An underwater lamp's glass is held to the lamp's body by a ring. Crews take it off to change the bulb.

Datum: the front seat of the lamp body, z forward, mm.
- Body: stainless steel 316, 96 across, with an outside thread M96 × 1.5 from z −13 to −1.8.
- Glass: 94 × 20, from z 0.5 to 20.5, on a gasket that is already in place.
- A fibre gasket, 88 × 94 × 0.5, goes between glass and ring.
- An O-ring behind the glass pushes it forward; hold it with 1 kN.
- The sea presses the glass onto the body, so the ring needn't seal.
- Keep at least 80 clear for the beam.
- The lamp stands proud of the vehicle's head and can be knocked by whatever passes between the guard rails.
- Sea water, and the heat of a 50 W bulb.

Make 24 a year.

Hold the glass, guard its edge and come off by hand tools: that asks for a plain screwed ring. I turn it from 316 hollow bar, which wastes far less metal than solid bar and can be polished.

The thread engages over 8 mm, ample for 1 kN. Ring and body are both 316, and dry threads of that steel gall and seize, so the crew smears this one with nickel anti-seize paste at each change of bulb and keeps the paste off the O-ring. The skirt round the thread is 101 mm across, a 2.5 mm wall. Farther forward the ring grows to 107 mm, which puts over 6 mm of steel round the glass where knocks land. That wide band also gives a strap wrench its grip.

The bore round the glass is 94.5 mm, so the glass has 0.25 mm of play and isn't pinched as the parts warm.

A lip reaches in to 88 mm, the gasket's inner edge, and leaves more than the beam needs. It flares open toward the front to keep the beam's edge free. The ring's front stands 4.5 mm ahead of the glass, so a flat wall touches steel first.

The model, in CadQuery:

```python
"""Large lamp ring. z runs forward, and the lamp body's front seat lies at z = 45."""

import cadquery as cq

d, length, ring_d, ring_l, glass = 96, 45, 107, 36, 20
GASKET_T = 0.5
RING_LIP = 4
RING_SKIRT = 9


def section(*points):
    """Half of a turned piece's section, as (diameter, z)."""
    return cq.Workplane("XZ").polyline([(d / 2, z) for d, z in points]).close()


def lamp_front():
    return length + glass + 2 * GASKET_T + RING_LIP


def make_large_lamp_ring():
    outside, front = ring_d, lamp_front()
    rear, lip = front - ring_l, front - RING_LIP
    return section(
        (d + 0.6, rear), (d + 5, rear), (d + 5, rear + RING_SKIRT), (outside, front - 12),
        (outside, front - 1), (outside - 2, front), (d + 1, front),
        (d - 8, lip + 1.5), (d - 8, lip), (d - 1.5, lip), (d - 1.5, length + 1),
        (d + 0.4, length + 1), (d + 0.4, length - 2), (d, length - 2),
        (d, rear + 1), (d + 0.6, rear + 1),
    ).revolve(360, (0, 0), (0, 1))


result = make_large_lamp_ring()
```
